The power board of a sealed servo has no air flow, so its heat has to cross a gap to the metal bottom cover. Design what fills that gap.

- Gap: 3.3 mm between the board's underside and the cover, when closed.
- Place, measured from the board's end edge: a connector begins 10.6 mm in. The board is 10.7 mm wide at the edge and widens at 45° on both sides.
- The board is live and the cover is touched by users, so no current may pass.
- The cover is closed blind and taken off for repairs. The part must stay on the cover and must not bend the board, which hangs on two M2 screws.
- Tolerances of several parts add up in the gap.
- 1,000 a year.

A soft, filled silicone sheet conducts heat, insulates, and takes up the tolerances that a hard block would pass on to the board. I use 4 mm sheet, which the closed cover squeezes to 3.3 mm, about 18%. That keeps both faces in contact without a hard push on the board.

The pad is 8 × 12 mm. Along the board, 8 mm leaves 2.6 mm to share between the edge and the connector. Across it, 12 mm fits if the pad starts 0.8 mm in, where the board is 12.3 mm wide. Its corners have a 1 mm radius, which gives them a little more room to the board's slanting edges.

The outline is plain, so a simple steel-rule die cuts it from sheet. The sheet is self-adhesive and stays on the cover when that comes off.

The part in CadQuery (millimetres):

```python
"""Thermal pad.

X is measured from the middle of the servo's case: the board's end edge lies at X = -28.3, and the connector lies toward +X. Z = 0 is the face on the cover.
"""

import cadquery as cq

PAD_X, PAD_LENGTH, PAD_WIDTH, PAD_CORNER, PAD_THICK = -23.5, 8, 12, 1, 4

result = (
    cq.Workplane("XY", origin=(PAD_X, 0, 0))
    .rect(PAD_LENGTH, PAD_WIDTH)
    .extrude(PAD_THICK)
    .edges("|Z")
    .fillet(PAD_CORNER)
)
```
